Design the wall round the rotor of a bench centrifuge. It must stop a thrown bucket of 0.69 kg at 29 m/s, about 300 J, and keep 400 mL of spilt liquid in. It is wiped with 70% ethanol.

Heights are from the chamber floor, radii from the rotor's axis, in mm.

- Rotor and buckets sweep a radius of 144, the widest while the buckets swing out.
- Base and deck have facing grooves, radius 146.5 to 155.5, with their bottoms at -3 and 127. Silicone seals the lower one. Pillars and posts carry the deck; the pillars' nearest corners are at radius 155.
- Two door posts have flats touching radius 153, 50° each side of the front, with M6 threads at heights 20 and 104.
- Buckets 164 wide leave at the front, above height 39.
- A 5 mm steel door shuts this way out and must stop a bucket thrown at it. Its back is 154 in front of the axis, and its lower edge in the middle is at height 33.
- Door gear stands on both sides there, 79 to 106 from the centreline, up to 121 in front of the axis (118 at screw heads 98 out), from height 35 upward.

We build 200 machines a year, with one ring each.

A thrown bucket should dent the wall, not crack it, so the ring is 4 mm 304 stainless, which is ductile and stands spills and ethanol. The thickness still needs a burst test, with the door shut, since the door and not the ring stops a bucket thrown at the window.

The ring is 306 mm outside and leaves 5 mm round the sweep. It is laser-cut flat, rolled and welded. The grooves leave 2.5 mm on each side of the wall for error from the rolls. Outward there is less: 2 mm at the pillars and 1 mm at the door, which overlaps the sill by 1 mm in height. So the ring must be trued after welding, to a radius of at most 153.5 mm behind the door and 154.5 mm at the pillars.

At the front, a window 200 mm across its outer edges clears the door gear by 5 mm and its screw heads by 3 mm. The sill under it ends at height 34, 1 mm below that gear. The weld lies in the sill, where it is 37 mm long instead of 130 and mostly below the buckets' path.

The ring is 129.6 mm high. That is 0.4 mm short of the upper groove's bottom, so the deck rests on its pillars and posts.

Four 6.6 mm holes take the post screws. The lowest edge is 16.7 mm up, so the bowl holds π x 149² x 16.7 = 1.16 L.

CAD program (OpenSCAD, mm):

```openscad
// Guard ring. The chamber floor is at z = 50, the rotor's axis at x = 0, y = 168, and the front faces -y.

$fn = 96;

PLINTH = 42;
PLATE = 8;
ROOF = 236;
FLOOR = PLINTH + PLATE;
AXIS_Y = 168;
GUARD_R = 153;
GUARD_T = 4;
SILL = 84;
GATE_X = 100;
GROOVE = 3;
DECK = 174;
GUARD_Z = [FLOOR - GROOVE, DECK + GROOVE - 0.4];  // the pillars and door posts alone set the deck's height
JAMB_ANGLE = 50;
JAMB_MID = (FLOOR + DECK) / 2;
SCREW_PITCH = 84;
SCREW_L = 16;
CLEARANCE = 6.6;  // M6

gate = AXIS_Y - 2 * sqrt(pow(GUARD_R, 2) - pow(GATE_X, 2));

module guard_wall() {
    translate([0, AXIS_Y, GUARD_Z[0]])
        linear_extrude(GUARD_Z[1] - GUARD_Z[0])
            difference() {
                circle(GUARD_R, $fn = 360);
                circle(GUARD_R - GUARD_T, $fn = 360);
            }
}

module gate_opening() {
    translate([0, 0, SILL])
        linear_extrude(ROOF - SILL)
            polygon([[0, AXIS_Y], [-2 * GATE_X, gate], [2 * GATE_X, gate]]);
}

// Clearance holes where the guard meets the door posts.
module guard_holes() {
    for (side = [1, -1], s = [1, -1])
        translate([0, AXIS_Y, JAMB_MID + s * SCREW_PITCH / 2])
            rotate([0, 0, side * JAMB_ANGLE - 90])
                translate([GUARD_R - GUARD_T - 0.1, 0, 0])
                    rotate([0, 90, 0])
                        cylinder(d = CLEARANCE, h = SCREW_L);
}

difference() {
    guard_wall();
    gate_opening();
    guard_holes();
}
```
